The battery of our underwater vehicle has 24 round cells on end, in two layers, strung on two M3 pillars. This tray stops the cells at one end. In transport tests a 150 g shock drives them against it with 1,760 N.

Put z = 0 on the cell side, positive away from the cells, with the pillars at x = 0, y = ±37. On the far side each pillar bears through a washer, 9 mm across and 0.8 thick. A circuit board lies 30 mm beyond the washers, with plugs 7 mm high. A foam pad, 66 x 48 mm, lies between tray and cells; pad and cells have their middle at x = 0, y = -6. A sensor lead with a small plug must pass at y = -15.75, through an 8 mm opening. Heavy leads pass at x beyond ±36. The tray must insulate and not feed a fire. 3,000 a year.

The shock bends the tray between two pillars 74 mm apart. A flat plate would have to be very thick, so I mould a 2.5 mm plate with ribs in flame-retardant PC-ABS.

Two spines, 2.4 mm thick and 22 high, run from pillar to pillar. Each carries 880 N, which the pad lays on only 48 of the 74 mm: 880 x (74 / 4 - 48 / 8) over 240 mm³ is 46 MPa, a little less with the pad off the middle, against about 55 for the material. The edges of the pillar holes are worked harder, to an estimated 52, so a shock test must settle it. Four cross ribs lead the outer cells' load into them. The spines stand 10 mm apart, so the 9 mm washers sit between them on raised pads. Roots are rounded by 1 mm, but only 0.4 at the pads, to clear the washers.

The spines stop about 11 mm short of the board, clear of its plugs. The outline, 70 x 88 mm, leaves the sides free for the heavy leads. There are two 8 mm sensor holes, one each side, so the tray fits either way round.

The model, in CadQuery:

```python
"""Cell tray. Stops the cells at one end. It fits either way round; the sensor's plug passes the hole at y = -15.75."""

import math

import cadquery as cq

CELL_PITCH = 19.5
CELL_DROP = 6  # the cells lie so far below the pillars' middle, to right the vehicle
PILLAR_Y = 37
HOLDER_T = 2.5
WASHER_SEAT = 2
SPINE_X, SPINE_H, SPINE_T, SPINE_END, SPINE_CREST = 6.2, 22, 2.4, 43.4, 27
PACK_FILLET, SEAT_FILLET = 1, 0.4  # the smaller keeps clear of the washer
CROSS_RIBS, CROSS_RIB_T, RIB_END_H = [(10, 18, 34.4), (31, 13, 32.3)], 2, 3  # place, height and reach
PROBE_HOLE = 8
PROBE_Y = CELL_PITCH / 2
TRAY_SIZE = (70, 88, 22)
TRAY_H = 6.5
COVER_WALL = 1.2


def tray_plan(inset=0.0):
    """The tray's rounded outline, drawn in by inset."""
    width, length, radius = TRAY_SIZE
    return cq.Sketch().rect(width - 2 * inset, length - 2 * inset).vertices().fillet(radius - inset)


def wall_roots(part, level):
    """The inside corners that lie flat at this height."""
    return part.edges().filter(lambda e: all(abs(e.positionAt(t).z - level) < 1e-3 for t in (0, 0.5, 1)))


def pack_rib(plane, across, thickness, height, crest, reach):
    """A drafted rib on the plate, of full height along its crest and sloping down to its ends."""
    half = [(reach, 0), (reach - 0.1, RIB_END_H), (crest, height)]
    side = (
        cq.Workplane(plane, origin=(0, 0, HOLDER_T))
        .polyline([(-x, z) for x, z in half] + half[::-1])
        .close()
        .extrude(thickness / 2, both=True)
    )
    root = thickness / 2
    top = root - height * math.tan(math.radians(0.55))
    section = (
        cq.Workplane(across, origin=(0, 0, HOLDER_T))
        .polyline([(-root, 0), (root, 0), (top, height), (-top, height)])
        .close()
        .extrude(reach + 1, both=True)
    )
    return side.intersect(section)


# An insulating plate on the pack's pillars, with a rim
outside = cq.Workplane("XY").placeSketch(tray_plan()).extrude(TRAY_H, taper=0.6)
room = (
    cq.Workplane(cq.Plane((0, 0, TRAY_H), (1, 0, 0), (0, 0, -1)))
    .placeSketch(tray_plan(COVER_WALL + 0.01 * TRAY_H))
    .extrude(TRAY_H - HOLDER_T, taper=0.6)
)
tray = outside.cut(room)

# Cross ribs lead the cells' 1760 N at the 150 g of UN 38.3 into two spines, and these to the seats of the pillars' washers.
spine = pack_rib("YZ", "XZ", SPINE_T, SPINE_H, SPINE_CREST, SPINE_END)
for s in (1, -1):
    tray = tray.union(spine.translate((s * SPINE_X, 0, 0)))

for y, h, reach in CROSS_RIBS:
    cross_rib = pack_rib("XZ", "YZ", CROSS_RIB_T, h, SPINE_X + SPINE_T, reach)
    for s in (1, -1):
        tray = tray.union(cross_rib.translate((0, s * y, 0)))

inner, outer = CROSS_RIBS[-1][0], SPINE_END - 0.3
seats = (
    cq.Workplane("XY", origin=(0, 0, HOLDER_T))
    .pushPoints([(0, s * (inner + outer) / 2) for s in (1, -1)])
    .rect(2 * SPINE_X, outer - inner)
    .extrude(WASHER_SEAT)
)
tray = tray.union(seats)

# Fillets where the ribs cross, then along the floor and round the seats
tray = (
    tray.edges()
    .filter(
        lambda e: abs(e.tangentAt(0.5).z) > 0.95
        and abs(abs(e.Center().x) - SPINE_X) < SPINE_T
        and e.Length() > 2 * RIB_END_H
    )
    .fillet(SPINE_T / 2)
)
tray = wall_roots(tray, HOLDER_T).fillet(PACK_FILLET)
tray = wall_roots(tray, HOLDER_T + WASHER_SEAT).fillet(SEAT_FILLET)

probe_holes = (
    cq.Workplane("XY")
    .pushPoints([(0, s * (PROBE_Y + CELL_DROP)) for s in (1, -1)])
    .circle(PROBE_HOLE / 2)
    .extrude(HOLDER_T)
)

# The pillars' screw holes narrow slightly towards the seats
screw_length = HOLDER_T + 2 * WASHER_SEAT
screw_hole = cq.Solid.makeCone(
    3.4 / 2, 3.4 / 2 - 0.01 * screw_length, screw_length, cq.Vector(0, 0, -WASHER_SEAT), cq.Vector(0, 0, 1)
)
screw_holes = (
    cq.Workplane("XY")
    .pushPoints([(0, PILLAR_Y), (0, -PILLAR_Y)])
    .eachpoint(lambda loc: screw_hole.moved(loc), True)
)

result = tray.cut(probe_holes).cut(screw_holes)
```
